We need a tail fin that helps a sled, towed broadside under water at up to 1 knot, to hold its heading. It stands in the plane of the tow, behind a float.

Measured aft and up from the sled's axis:
- It hangs on a coated 20 mm tube at 208.3 mm aft, 70.7 mm down, and must not turn or slide there.
- The float is an oval, 470 mm fore and aft by 286 mm high, centred on the axis and 98 mm up. The fin must not rub on it.
- A swinging 30 mm bar, at 307 mm radius, must be stopped by the fin at 276 mm aft, 97 mm up, with up to 200 N.
- Top no higher than 240 mm.
- Seawater, silt, 300 m; 40 a year.

The fin is flat and lightly loaded, so it is routed from 12 mm acetal plate, which needs no coat and is kind to the tube's.

The rear edge stands at 276 mm, where the bar has to land, and runs up to 167 mm. The front is a throat that follows the float's oval with a gap of 1.5 mm. The fin therefore reaches round the float's trailing edge, and the float backs it up if the bar pushes it forward. Behind the float's widest point 39.5 mm of plate remains. Halfway down, at 50 mm up, the bar's 200 N bends a 53 mm section to 200 × 47/5,600 = 1.7 MPa.

A boss of 21 mm radius surrounds the 20.5 mm bore, which has a lead-in at each end. An M5 set screw from the front locks the fin on the tube.

CAD program (CadQuery, mm):

```python
"""Side fin. Its throat fits the float's trailing edge; a set screw locks it on the rear tube."""

import math
import cadquery as cq


def polar(radius, angle):
    """(aft, up) from the sled's axis, drawn here as (x, y); the angle rises from the tow direction."""
    return (-radius * math.cos(math.radians(angle)), radius * math.sin(math.radians(angle)))


INDEX_STEP, INDEX_FIRST = 7.5, 3.75
OUTER_RING = 220

TUBE_FIT = 20.5
REAR_TUBE = polar(OUTER_RING, INDEX_FIRST - INDEX_STEP * 22)  # the fin's tube stands in hole 22 of the outer ring
FLOAT_A = 235
FLOAT_B = 143
FLOAT_RISE = 98
FIN_T, FIN_REAR, FIN_TOP, FIN_BOSS, FIN_CORNER = 12, 276, 167, 21, 8
FIN_HEEL = -72
FIN_GAP = 1.5
EDGE = 0.5


def rim(center, radius, angle):
    """The point of a circle at an angle in radians."""
    return (center[0] + radius * math.cos(angle), center[1] + radius * math.sin(angle))


def on_float(angle):
    return (
        (FLOAT_A + FIN_GAP) * math.cos(math.radians(angle)),
        FLOAT_RISE + (FLOAT_B + FIN_GAP) * math.sin(math.radians(angle)),
    )


front = REAR_TUBE[0] - FIN_BOSS
heel = (FIN_REAR - FIN_CORNER, FIN_HEEL + FIN_CORNER)
head = (FIN_REAR - FIN_CORNER, FIN_TOP - FIN_CORNER)

# direction from both centres to the line that touches the boss and the heel from below
dx, dy = heel[0] - REAR_TUBE[0], heel[1] - REAR_TUBE[1]
under = math.atan2(dy, dx) - math.acos((FIN_BOSS - FIN_CORNER) / math.hypot(dx, dy))

fin = (
    cq.Workplane("XY")
    .moveTo(front, REAR_TUBE[1])
    .threePointArc(rim(REAR_TUBE, FIN_BOSS, (under - math.pi) / 2), rim(REAR_TUBE, FIN_BOSS, under))
    .lineTo(*rim(heel, FIN_CORNER, under))
    .threePointArc(rim(heel, FIN_CORNER, under / 2), (FIN_REAR, heel[1]))
    .lineTo(FIN_REAR, head[1])
    .threePointArc(rim(head, FIN_CORNER, math.pi / 4), (head[0], FIN_TOP))
    .lineTo(front, FIN_TOP)
    .close()
    .extrude(FIN_T)
)

# throat, which also takes away the upper front corner
throat = cq.Workplane("XY").moveTo(*on_float(-50))
for angle in range(-50, 50, 20):
    throat = throat.threePointArc(on_float(angle + 10), on_float(angle + 20))
fin = fin.cut(throat.close().extrude(FIN_T))


def at_throat_end(edge):
    """The upright edges where the throat meets the top and the front."""
    c = edge.Center()
    on_top = c.y > FIN_TOP - 1 and c.x < head[0] - 1
    on_front = c.x < front + 1 and c.y > REAR_TUBE[1] + 1
    return on_top or on_front


fin = fin.edges("|Z").filter(at_throat_end).fillet(FIN_CORNER / 2)

# tube bore with a lead-in at each end
fin = fin.cut(cq.Workplane("XY").center(*REAR_TUBE).circle(TUBE_FIT / 2).extrude(FIN_T))
fin = (
    fin.edges("%CIRCLE")
    .filter(lambda e: abs(e.radius() - TUBE_FIT / 2) < 0.01)
    .chamfer(EDGE)
)

# set screw
screw = cq.Workplane("YZ", origin=(front, REAR_TUBE[1], FIN_T / 2)).circle(5 / 2).extrude(FIN_BOSS)
result = fin.cut(screw)
```
